A finger rod of a hand-worn haptic device pivots on the thumb through this part. From the pivot's centre, with the rod leaving along -x, in mm:
- a 6.8 spherical socket holds it; the socket's lip leaves an opening 5.6 across, and its mouth must be able to stop a 30° swing about 4.6 from the centre;
- the rod is a carbon tube, 3.5 outside and 1 inside, starting at x -6.3 and held for good;
- a sensor lead, 0.9 across in its sleeve, runs from the tube out at the thumb side and must not be pulled by a swing;
- a 1 x 3 dowel limits the spin; its outer end stands 4.6 from the centre, leaning 18° toward the thumb;
- a slider on the rod may stop against this part at x -12.3.

Loads are 106 N along the rod, and up to 6 N sideways at the rod's tip, 210 away. Sixty are needed a year.

The sideways load decides the material: 6 N at 205 mm from the stop is about 1,230 N mm on a neck that must stay thin enough to swing. With a 3 mm neck and a 1.1 mm bore the section modulus is 2.6 mm³, so the stress is about 470 MPa. 7075-T6 yields near 500; there is little to spare.

It is a round part, so I turn it from bar and anodise it black. The ball is 6.6 mm, for 0.2 of play. A filleted 2.7 mm waist gives the socket's lip room to reach in, and is stressed about as highly as the neck. The collar is 5.2 mm over a 3.6 mm seat, 6 mm deep, and a 0.6 mm hole at its bottom lets surplus glue out.

The lead goes through the ball's centre, where a swing doesn't lengthen its path. There the bore widens to 1.8 mm, then flares at 60° toward the thumb. The dowel's hole is drilled 1.7 mm deep.

The model, in CadQuery:

```python
"""Ball end. The sensor lead passes through the ball's centre, where a swing doesn't pull at it."""

import math
import cadquery as cq

ROD_D = 3.5
BOND_L, BOND_D, BLEED_D = 6, ROD_D + 0.1, 0.6  # surplus glue leaves by the bleed hole
BALL_D, WAIST_D, WAIST_END, NECK_D, NECK_FROM, NECK_END, NECK_FILLET = 6.6, 2.7, 3.4, 3, 3.8, 5.2, 0.5
COLLAR_D, COLLAR_FROM, ROD_SEAT = 5.2, 5.8, 6.3
COLLAR_TO = ROD_SEAT + BOND_L
LEAD_BORE, LEAD_ROOM_D, LEAD_ROOM_TO, LEAD_FLARE_D, LEAD_FLARE = 1.1, 1.8, 1.3, 3.8, 60
SPIN_PIN_L = 3
SPIN_PIN_HOLE = 1.05
SPIN_PIN_DEEP = 1.7
SPIN_PIN_LEAN = 18
EDGE = 0.3
WAIST_FROM = math.sqrt(BALL_D ** 2 - WAIST_D ** 2) / 2
DRILL_POINT = 0.3                   # height of a 118 degree point, in diameters
BALL_BACK = math.sqrt(BALL_D ** 2 - LEAD_FLARE_D ** 2) / 2
LEAD_FLARE_L = (LEAD_FLARE_D - LEAD_ROOM_D) / 2 / math.tan(math.radians(LEAD_FLARE / 2))
BLEED_AT = -ROD_SEAT - BLEED_D

end = (
    cq.Workplane("XY")
    .moveTo(BALL_BACK, LEAD_FLARE_D / 2)
    .threePointArc((0, BALL_D / 2), (-WAIST_FROM, WAIST_D / 2))
    .polyline([(-WAIST_END, WAIST_D / 2), (-NECK_FROM, NECK_D / 2), (-NECK_END, NECK_D / 2), (-COLLAR_FROM, COLLAR_D / 2),
               (EDGE - COLLAR_TO, COLLAR_D / 2), (-COLLAR_TO, COLLAR_D / 2 - EDGE),
               (-COLLAR_TO, BOND_D / 2 + EDGE), (EDGE - COLLAR_TO, BOND_D / 2), (-ROD_SEAT, BOND_D / 2), (-ROD_SEAT, LEAD_BORE / 2),
               (-LEAD_ROOM_TO - DRILL_POINT * (LEAD_ROOM_D - LEAD_BORE), LEAD_BORE / 2), (-LEAD_ROOM_TO, LEAD_ROOM_D / 2),
               (BALL_BACK - LEAD_FLARE_L, LEAD_ROOM_D / 2)], includeCurrent=True)
    .close()
    .revolve(360, (0, 0, 0), (1, 0, 0))
)
corners = (-WAIST_FROM, -NECK_END)
end = (
    end.edges("%CIRCLE")
    .filter(lambda e: any(abs(e.Center().x - x) < 1e-3 for x in corners))
    .fillet(NECK_FILLET)
)

pin_floor = BALL_D / 2 - SPIN_PIN_DEEP
spin_pin = (
    cq.Workplane("XY")
    .polyline([(0, pin_floor - DRILL_POINT * SPIN_PIN_HOLE), (SPIN_PIN_HOLE / 2, pin_floor),
               (SPIN_PIN_HOLE / 2, pin_floor + SPIN_PIN_L), (0, pin_floor + SPIN_PIN_L)])
    .close()
    .revolve(360, (0, 0, 0), (0, 1, 0))
    .rotate((0, 0, 0), (0, 0, 1), -SPIN_PIN_LEAN)
)
bleed = cq.Workplane("XZ").center(BLEED_AT, 0).circle(BLEED_D / 2).extrude(-COLLAR_D)

result = end.cut(spin_pin).cut(bleed)
```
